- Job: floor of a ventilated transformer case. It admits the cooling air, ties the two side panels together and carries the earth bar.
- Datum: building floor and middle of the case.
- Side panels: walls 525.5 mm apart inside; their front and rear flanges are 371 mm apart inside. M6 screws pass through the flanges at ±243 mm, 86 mm high.
- Covers: lower edges 100 mm high, in front of the flanges.
- Conduit locknut on the left wall: reaches down to 113 mm.
- Earth bar: 110 × 25 mm, centred 130 mm left and 160 mm forward, on three M8 studs 35 mm apart.
- Forks pass underneath, so nothing may hang lower than 72 mm.
- Free air area at least 500 cm²; no opening may admit a finger.
- Indoors. 400 a year.

A shallow pan does all three jobs: air inlet, tie and earth point. It is 2 mm DC01, punched on a turret because the slots repeat, then folded and powder coated after its studs are welded on. The stud threads and the seat of the earth bar are masked from the powder, which would otherwise insulate the case from its earth.

The inlet has 108 slots of 60 × 8 mm. At 466 mm² each, they open 503 cm², and 8 mm keeps fingers out. The slots end 135 mm from the middle, which leaves a solid strip in front for the earth bar, 12.5 mm clear of them.

The front and rear rims are 40 mm high. They hold the nuts for the flange screws and rise 12 mm past the covers' lower edges, so there is no straight way in beneath the covers. The end rims are only 20 mm high and stay well below the conduit locknut.

The pan is 370.2 mm deep, with 0.4 mm of play at each flange for bends and powder. All rims turn up and the underside stays flat for the forks.

CAD program (build123d, mm):

```python
"""Bottom screen."""

from functools import cache
from build123d import *

WIDTH = 533
DEPTH = 381
SKIN_T = 1.5  # lid, covers, baffles and grille; every fold has an inside radius of its sheet's thickness
FRAME_T = 2  # sides and bottom screen
LID_PLAY, SCREEN_PLAY = 0.25, 0.4  # a side, for bends and powder
CASE_X = WIDTH / 2 - SKIN_T - LID_PLAY
CASE_Y = DEPTH / 2 - 2 * SKIN_T
RELIEF = 5  # bends stop this short of a box corner
SCREW_X = 243
SCREEN_SCREW_Z = 86
SCREEN_X, SCREEN_Y, SCREEN_Z = CASE_X - FRAME_T, CASE_Y - FRAME_T - SCREEN_PLAY, 72
SCREEN_RIM, SCREEN_END_RIM = 40, 20
VENT_SLOT, VENT_PITCH, VENT_COUNT = (60, 8), (16, 70), (27, 4)
CLINCH_HOLE = 8.7


def strip(plane, points, t, radius=None):
    """Section of a bent sheet: one face follows the points, and the metal lies to their left."""
    radius = radius or t
    near = [Vector(p) for p in points]
    ways = [(b - a).normalized() for a, b in zip(near, near[1:])]
    lefts = [Vector(-w.Y, w.X) for w in ways]
    far = [p + (m + n) * (t / (1 + m.dot(n))) for p, m, n in zip(near, lefts[:1] + lefts, lefts + lefts[-1:])]
    with BuildSketch(plane) as section:
        Polygon(*near, *far[::-1], align=None)
        for k in range(1, len(near) - 1):
            inside, outside = (far[k], near[k]) if ways[k - 1].cross(ways[k]).Z > 0 else (near[k], far[k])
            fillet(section.vertices().sort_by_distance(inside)[0], radius)
            fillet(section.vertices().sort_by_distance(outside)[0], radius + t)
    return section.sketch


@cache
def make_bottom_screen():
    """Origin in the middle of the underside, which is left flat for forks."""
    x, y = SCREEN_X, SCREEN_Y
    screws = [(s * SCREW_X, SCREEN_SCREW_Z - SCREEN_Z) for s in (-1, 1)]
    with BuildPart() as screen:
        extrude(strip(Plane.YZ, [(-y, SCREEN_RIM), (-y, 0), (y, 0), (y, SCREEN_RIM)], FRAME_T), x - RELIEF, both=True)
        extrude(strip(Plane.XZ, [(-x, SCREEN_END_RIM), (-x, 0), (x, 0), (x, SCREEN_END_RIM)], FRAME_T), y - RELIEF, both=True)
        with BuildSketch(Plane.XZ):
            with Locations(*screws):
                Circle(CLINCH_HOLE / 2)
        extrude(amount=y, both=True, mode=Mode.SUBTRACT)
        with BuildSketch():  # air inlet
            with GridLocations(*VENT_PITCH, *VENT_COUNT):
                SlotOverall(*VENT_SLOT, rotation=90)
        extrude(amount=FRAME_T, mode=Mode.SUBTRACT)
    return screen.part


result = make_bottom_screen()
```
